Chips and dirt must be kept out of the drive opening between a gripper's two jaws. The opening is a 16 × 14 mm well, the 16 mm along the jaw travel, crossed by a slot 35.4 × 6 mm. Around it the housing has a recess 36.6 × 26.6 mm with 4.3 mm corner radii, 1.2 mm deep, with M2.5 threads at ±13 and ±8 mm from its centre, the longer sides lying across the travel. The jaws' slot, 12 mm wide, cuts through the recess floor along the travel. Moving parts pass 0.3 mm below the recess floor, and fingers may span the gap between the jaws 2.2 mm above it. Coolant splashes and the odd knock are the only loads; 800 covers are needed a year.

There are 2.2 mm between the recess floor and the fingers, and the plate mustn't reach below the floor. A flat plate 2 mm thick uses that room and stays 0.2 mm clear of the fingers.

The thickness also suits the screws. Countersinks 5.6 mm across go 1.35 mm deep and leave 0.65 mm under the heads, which end flush.

The outline is 36 × 26 mm with 4 mm corners, so it drops into the recess with 0.3 mm all round and still covers the ends of the 35.4 mm slot. At the jaws' slot its long edges stand 0.3 mm above the jaws, so thicker chips stay out but thinner ones and dust can still get in. As drawn, the plate therefore doesn't keep the dirt out. A strip of polyester felt, 12 × 2 mm and 0.5 mm thick, must be glued under the middle of each long edge, flush with it: the jaws press it to 0.3 mm and slide along it, and it closes the gap. Holes of 2.9 mm clear the M2.5 screws, but their play doesn't make up for errors of position: the countersinks centre the heads, and a screw 0.1 mm off its place stands 0.1 mm proud. Each countersink must therefore lie within 0.1 mm of its thread, which leaves at least 0.1 mm under the fingers.

Stainless 304 resists coolant without a coating. The blank is laser cut, which needs no tool at 800 a year, then drilled and countersunk in a jig and tumbled to take off the burrs.

The part in CadQuery (millimetres):

```python
"""Plate."""

import cadquery as cq

PLATE_W, PLATE_L, PLATE_R, PLATE_T = 36, 26, 4, 2
PLATE_HOLE_D = 2.9
PLATE_SCREW_X = 13
PLATE_SCREW_Y = 8
SUNK_HEAD = {2.5: (5.6, 1.55, 1.5), 6: (13.44, 3.72, 4)}  # ISO 10642

plate = (
    cq.Workplane("XY")
    .box(PLATE_W, PLATE_L, PLATE_T, centered=(True, True, False))
    .edges("|Z")
    .fillet(PLATE_R)
    .faces(">Z")
    .workplane(origin=(0, 0, PLATE_T))
    .rarray(2 * PLATE_SCREW_X, 2 * PLATE_SCREW_Y, 2, 2)
    .cskHole(PLATE_HOLE_D, SUNK_HEAD[2.5][0], 90)
)

result = plate
```
